A housing on the robot's right breast holds a loudspeaker in front of the body shell. Measure from the body's centre at the speaker's height.

The shell there is an oval, about 350 mm wide and 317 mm deep, widening slightly upward. It has three 4.5 mm holes, screwed from inside: two at 39° forward of the side, 20.5 mm above and below, and one at 25°, level. A 40 mm opening in it, on the speaker's axis, makes room for the magnet and leads into the body.

The speaker is 40 mm square and 18 mm deep behind its flange. It needs a 37 mm cut-out and screws on a 33 mm square. It faces forward, 101 mm from the middle, with its flange 151 mm ahead, and uses the body behind as its box. A perforated steel sheet, 0.6 mm thick and 70 mm high, covers the front and wraps round the outer corner without standing proud.

Stay within 165 mm ahead, 200 mm sideways and 80 mm in height. Pupils will pull at it. 20 a year.

The back has to follow a double-curved shell, the front needs a sunk bed for the sheet, and a baffle stands between them. Powder-printed PA12 makes that in one piece without a tool, and it is filled, sanded and painted afterwards.

The pod is 75 mm high, which leaves 2.5 mm above and below the 70 mm sheet. Walls are 2.5 mm, or 2 mm beside the speaker's pocket and 1.5 mm behind the sheet's wrapped end. Outer edges are rounded to 1.5 mm. So are the three at the rear end, which stands about 15 mm proud of the shell: left sharp, they would meet the fingers of pupils who pull there. The sheet's bed is 1 mm deep, so 0.6 mm of steel and its adhesive stay below the surface.

The speaker sits in a 41 mm square pocket behind the sheet, so its cone and screw heads cannot touch the steel. The baffle round it is closed except for the 37 mm cut-out, which keeps front and rear sound apart at the speaker.

The back clears the shell by 0.4 mm. Only three pads with M4 inserts touch it, so scatter in the shell does not make the pod rock. The gap would let rear sound out round the edge, so a strip of soft foam, 1 mm thick, must be stuck along the pod's back edge before it is screwed on.

CAD program (CadQuery, mm):

```python
"""Right pod, drawn as the left one and mirrored.

The robot faces -Y and its right is -X. Z counts from the floor: the brief's datum lies at Z = 597.5.
"""

import math
import cadquery as cq

WALL = 2.8
TORSO_Z, TORSO_A, TORSO_B, TORSO_FOOT_A = 282, 179, 162, 85
BELLY = [(98, 312), (130, 362), (150, 420), (162, 480), (170, 550)]  # half width, height
WAIST_LEAN = 9  # degrees off upright, at the shell's foot
SHOULDER_Z = 635
SHOULDER_R = 17
CHEST_LEAN = 6
DECK_SLOPE = 5
NECK_HOLE_D = 78
POD_Z, POD_H, POD_TIP_X, POD_FRONT_Y, POD_WALL, POD_GAP = 560, 75, 54, -158, 2.5, 0.4
POD_PATH = [66, (11, 32), 6, (100, 40), (350, 18)]  # from the tip: flat, corner (radius, angle), flat, cheek, flank
POD_MID_Z = POD_Z + POD_H / 2
POD_EDGE_R = 1.5
POD_SCREWS = [(-39, 577), (-39, 618), (-25, POD_MID_Z)]  # bearing, height
GRILLE_T, GRILLE_H, GRILLE_MARGIN, GRILLE_WRAP = 0.6, 70, 5, 24
SPEAKER_X = 101
SPEAKER_Y = -151
INSERT_L = {3: 4, 4: 6}
SPEAKER_W = 40  # frame's width, both ways
SPEAKER_CUT = 37  # cut-out
SPEAKER_PITCH = 33  # between the screw holes, both ways


def polar(r, angle):
    return cq.Vector(r * math.cos(math.radians(angle)), r * math.sin(math.radians(angle)), 0)


RISE, CHEST = polar(1, 90 - WAIST_LEAN), polar(1, 90 - CHEST_LEAN)


def rod(place, d, z0, z1):
    return place.workplane(offset=z0).circle(d / 2).extrude(z1 - z0)


def slab(place, w, h, z0, z1):
    return place.workplane(offset=z0).rect(w, h).extrude(z1 - z0)


def insert_hole(place, size):
    """For a heat-set insert, sunk outward from the seat."""
    return rod(place, size + 1, -1, INSERT_L[size] + 1.5)


def inset_curve(curve, inset, count=14):
    points = []
    for k in range(count + 1):
        way = curve.tangentAt(k / count)
        points.append(curve.positionAt(k / count) + cq.Vector(-way.y, way.x, 0) * inset)
    return points


def torso_belly(inset):
    """Points up the torso's side, from the foot to the shoulder."""
    guide = cq.Edge.makeSpline(
        [
            cq.Vector(TORSO_FOOT_A, TORSO_Z, 0) + RISE * WALL,
            *(cq.Vector(x, z, 0) for x, z in BELLY),
            cq.Vector(TORSO_A - SHOULDER_R, SHOULDER_Z, 0) + polar(SHOULDER_R, -CHEST_LEAN),
        ],
        tangents=[RISE, CHEST],
    )
    return inset_curve(guide, inset)


def torso_depth(inset):
    """The torso's depth as a part of its width."""
    return (TORSO_B - inset) / (TORSO_A - inset)


def flattened(body, inset):
    return body.val().transformGeometry(cq.Matrix([[1, 0, 0, 0], [0, torso_depth(inset), 0, 0], [0, 0, 1, 0]]))


def torso_body(inset=0):
    centre = cq.Vector(TORSO_A - SHOULDER_R, SHOULDER_Z, 0)
    belly = torso_belly(inset)
    foot = belly[0] + RISE * ((TORSO_Z - belly[0].y) / RISE.y)
    shoulder_mid = centre + polar(SHOULDER_R - inset, (90 - DECK_SLOPE - CHEST_LEAN) / 2)
    shoulder_end = centre + polar(SHOULDER_R - inset, 90 - DECK_SLOPE)
    deck = shoulder_end + polar(centre.x - NECK_HOLE_D / 3, 180 - DECK_SLOPE)
    body = (
        cq.Workplane(cq.Plane((0, 0, 0), polar(1, 35), polar(1, 35 - 90)))
        .moveTo(0, foot.y)
        .lineTo(foot.x, foot.y)
        .lineTo(belly[0].x, belly[0].y)
        .spline(belly, tangents=[RISE, CHEST])
        .threePointArc(shoulder_mid, shoulder_end)
        .lineTo(deck.x, deck.y)
        .lineTo(0, deck.y)
        .close()
        .revolve(360, (0, 0, 0), (0, 1, 0))
    )
    return flattened(body, inset)


def chest_patch(inset, x, y, spread=3, depth=8):
    """A small piece of the torso's chest, just under the shoulder, around a place seen from above."""
    curve = cq.Edge.makeSpline(torso_belly(inset), tangents=[RISE, CHEST])
    skin = [curve.positionAt(k / 100) for k in range(93, 98)]
    start = math.degrees(math.atan2(y / torso_depth(inset), x)) - spread
    patch = (
        cq.Workplane(cq.Plane((0, 0, 0), polar(1, start), polar(1, start - 90)))
        .moveTo(skin[0].x - depth, skin[0].y)
        .lineTo(skin[0].x, skin[0].y)
        .spline(skin)
        .lineTo(skin[-1].x - depth, skin[-1].y)
        .close()
        .revolve(2 * spread, (0, 0, 0), (0, 1, 0))
    )
    return cq.Workplane(obj=flattened(patch, inset))


def seat_at(body, bearing, z):
    """Where a line from inside leaves a skin, with z square to the skin and outward."""
    start, way = cq.Vector(0, 0, z), polar(1, bearing)
    inside = body.intersect(cq.Edge.makeLine(start, start + way * 400))
    end = max(inside.Vertices(), key=lambda v: v.Center().dot(way))
    skin = min(body.Faces(), key=lambda f: f.distance(end))
    normal = skin.normalAt(end.Center())
    return cq.Workplane(cq.Plane(end.Center(), cq.Vector(0, 0, 1).cross(normal), normal))


def arc_on(edge, radius, angle):
    """An arc that carries on from an edge and turns left."""
    start, way = edge.endPoint(), edge.tangentAt(1)
    side = cq.Vector(-way.y, way.x, 0)

    def at(turn):
        turn = math.radians(turn)
        return start + way * (radius * math.sin(turn)) + side * (radius * (1 - math.cos(turn)))

    return cq.Edge.makeThreePointArc(start, at(angle / 2), at(angle))


def pod_line(inset=0, margin=0, wrap=None):
    """The pod's outline from above, from its tip round to the flank, or only as far as the grille wraps."""
    front, corner, flat, cheek, flank = POD_PATH
    y = POD_FRONT_Y + inset
    line = [cq.Edge.makeLine(cq.Vector(POD_TIP_X + margin, y, 0), cq.Vector(POD_TIP_X + front, y, 0))]
    line.append(arc_on(line[-1], corner[0] - inset, corner[1]))
    end = line[-1].endPoint()
    line.append(cq.Edge.makeLine(end, end + line[-1].tangentAt(1) * flat))
    line.append(arc_on(line[-1], cheek[0] - inset, wrap or cheek[1]))
    if not wrap:
        line.append(arc_on(line[-1], flank[0] - inset, flank[1]))
    return line


def upright(edges, height):
    """A closed outline made solid, half above and half below the pod's middle."""
    solid = cq.Solid.extrudeLinear(cq.Wire.assembleEdges(edges), [], cq.Vector(0, 0, height))
    return cq.Workplane(obj=solid).translate((0, 0, POD_MID_Z - height / 2))


def pod_block(inset, margin, height):
    line = pod_line(inset, margin)
    tip, tail = line[0].startPoint(), line[-1].endPoint()
    back = cq.Vector(tip.x, tail.y, 0)
    return upright([*line, cq.Edge.makeLine(tail, back), cq.Edge.makeLine(back, tip)], height)


def grille_band(outer, inner, height, grow=0):
    """A band along the grille between two depths under the pod's face."""
    wrap = GRILLE_WRAP + math.degrees(grow / POD_PATH[3][0])
    face, rear = (pod_line(depth, GRILLE_MARGIN - grow, wrap) for depth in (outer, inner))
    return upright(
        [
            *face,
            cq.Edge.makeLine(face[-1].endPoint(), rear[-1].endPoint()),
            *reversed(rear),
            cq.Edge.makeLine(rear[0].startPoint(), face[0].startPoint()),
        ],
        height,
    )


def speaker_rods(d, z0, z1):
    return (
        SPEAKER.workplane(offset=z0)
        .rarray(SPEAKER_PITCH, SPEAKER_PITCH, 2, 2)
        .circle(d / 2)
        .extrude(z1 - z0)
    )


TORSO = torso_body()
POD_SEATS = [seat_at(TORSO, bearing, z) for bearing, z in POD_SCREWS]
SPEAKER = cq.Workplane("XZ", origin=(SPEAKER_X, SPEAKER_Y, POD_MID_Z))
BAFFLE = cq.Workplane("XZ", origin=(SPEAKER_X - SPEAKER_W / 2, SPEAKER_Y, POD_MID_Z))


def make_left_pod():
    # the room behind the grille, less the baffle and the screw bosses
    room = (
        pod_block(POD_WALL, 3 * GRILLE_MARGIN, POD_H - 2 * POD_WALL)
        .intersect(cq.Workplane(origin=(0, -200, POD_MID_Z)).box(800, 400, 800))
        .cut(slab(BAFFLE, 2 * SPEAKER_W + 2 * POD_WALL, POD_H, -WALL - 1, 10))
        .cut(speaker_rods(7, -9.5, 0))
    )
    for seat in POD_SEATS:
        room = room.cut(rod(seat, 10, -1, 50))

    pod = (
        pod_block(0, 0, POD_H)
        .edges()
        .fillet(POD_EDGE_R)  # the rear end's too, where pupils pull
        .cut(room)
        .cut(cq.Workplane(obj=torso_body(-POD_GAP)))
        # the upper inner speaker boss ends on the chest
        .cut(chest_patch(-POD_GAP, SPEAKER_X - SPEAKER_PITCH / 2, SPEAKER_Y + 9.5))
    )
    for seat in POD_SEATS:
        pod = pod.union(rod(seat, 9, 0, 2))
    for seat in POD_SEATS:
        pod = pod.cut(insert_hole(seat, 4))

    return (
        pod.cut(grille_band(-1, GRILLE_T + POD_GAP, GRILLE_H + 2 * POD_GAP, POD_GAP))
        .cut(slab(SPEAKER, SPEAKER_W + 1, SPEAKER_W + 1, 0, 10))
        .cut(rod(SPEAKER, SPEAKER_CUT, -10, 0))
        .cut(speaker_rods(2.3, -10, 0))
    )


piece = make_left_pod()

result = piece.mirror("YZ")
```
